Two of the four rotors on a 19.5 g indoor toy quadcopter turn anticlockwise, seen from above. This is their propeller. Heights count from the top of the motor's cap.
- It must lift 4.9 g in hover and about 13 g at 40,000 rpm, where the motor gives 0.6 mN·m.
- The plain motor shaft is 0.8 mm in diameter and ends at 4.3 mm. The propeller must hold on it by itself and come off by hand.
- Room: 40 mm diameter, 12 mm height. Nothing may rub on the cap.
- In an upside-down fall from 1.5 m it lands first.
- The motor may run up to 50,000 rpm.
- Required: 400,000 a year.

At 40,000 rpm the first question is whether the blades stay on. One blade weighs about 0.05 g with its centre near 10 mm, so it pulls with 0.00005 × 0.01 × 4,190² = 8.8 N. The root has about 1.5 mm², which gives 6 MPa, and 9 MPa at 50,000 rpm. Polypropylene carries that, and it bends in a crash.

Two blades span 36 mm, with a chord of 6 mm at 11 mm radius and a pitch of 26 mm. Near the hub the slope is capped at 0.62, which keeps the blades within the hub's height. They are 0.8 mm thick in the middle and 0.45 mm at the edges.

The hub is 2.8 mm across and starts 0.5 mm above the cap. Its 0.75 mm bore is pressed 3.8 mm onto the shaft, and its closed end takes the blow in a fall. Injection moulding forms the twist without an undercut.

The part in FreeCAD (millimetres):

```python
"""Propeller B. Anticlockwise: front right and rear left.

z = 0 is the hub's foot, 0.5 mm above the top of the motor's cap. POD_H (the cap's top), MOTOR_TOP and HUB_Z count from the floor under the craft.
"""

import math
import FreeCAD as App
import Part
from FreeCAD import Vector

SHAFT_L = 5
POD_H = 18
POD_LIP = 0.7
MOTOR_TOP = POD_H - POD_LIP
PROP_D, PROP_PITCH = 36, 26
HUB_D, HUB_H, HUB_GAP, HUB_BORE = 2.8, 6.4, 0.5, 0.75
HUB_Z = POD_H + HUB_GAP
BLADE_Z = 4.6  # above the hub's foot
BLADE_T, BLADE_EDGE = 0.8, 0.45
BLADE = ((0, 2.0), (2.5, 2.6), (5, 4.2), (8, 5.6), (11, 6.0), (14, 5.5), (16, 4.4), (17.4, 2.8), (PROP_D / 2, 1.2))  # radius, chord in plan


def tan(degrees):
    return math.tan(math.radians(degrees))


def peg(at, d, z0, z1, draft=0.0):
    """A round pin of diameter d at z0 that widens by its draft toward z1."""
    foot, axis = Vector(*at, z0), Vector(0, 0, z1 - z0)
    wider = d / 2 + abs(z1 - z0) * tan(draft)
    return Part.makeCone(d / 2, wider, abs(z1 - z0), foot, axis) if draft else Part.makeCylinder(d / 2, abs(z1 - z0), foot, axis)


def blade_rise(x, hand):
    """Slope of the chord at x along the blades. hand 1 lifts when it turns anticlockwise seen from above."""
    return hand * math.copysign(min(PROP_PITCH / (2 * math.pi * max(abs(x), 1)), 0.62), x) * bool(x)


def blade_rows():
    return [(-r, chord) for r, chord in BLADE[:0:-1]] + list(BLADE)


def make_propeller(hand):
    rings = []
    for x, chord in blade_rows():
        rise, edge = blade_rise(x, hand), BLADE_EDGE / 2
        crown = (BLADE_T * math.hypot(1, rise) - BLADE_EDGE) * min(chord / 4, 1)
        spot = lambda y, z: Vector(x, y, BLADE_Z + y * rise + z)
        a, b, c, d = spot(-chord / 2, edge), spot(chord / 2, edge), spot(chord / 2, -edge), spot(-chord / 2, -edge)
        top = Part.BSplineCurve()
        top.interpolate(Points=[a, spot(0, edge + crown), b], Parameters=[0.0, 0.5, 1.0])
        rings.append(Part.Wire([top.toShape(), Part.makeLine(b, c), Part.makeLine(c, d), Part.makeLine(d, a)]))
    blades = Part.makeLoft(rings, True, False, False, 8)

    profile = [(0, 0), (HUB_D / 2 - 0.06, 0), (HUB_D / 2, BLADE_Z - 1), (HUB_D / 2, HUB_H), (0, HUB_H), (0, 0)]
    outline = Part.makePolygon([Vector(x, 0, z) for x, z in profile])
    hub = Part.Face(outline).revolve(Vector(0, 0, 0), Vector(0, 0, 1), 360)
    hub = hub.makeFillet(0.6, [e for e in hub.Edges if e.BoundBox.ZMin > HUB_H - 0.01])

    propeller = hub.fuse(blades).removeSplitter()
    propeller = propeller.cut(peg((0, 0), HUB_BORE, -1, MOTOR_TOP + SHAFT_L - HUB_Z))
    return propeller.cut(peg((0, 0), HUB_BORE, 0.3, -0.1, 25))  # lead-in


result = make_propeller(1)
Part.show(result)
```
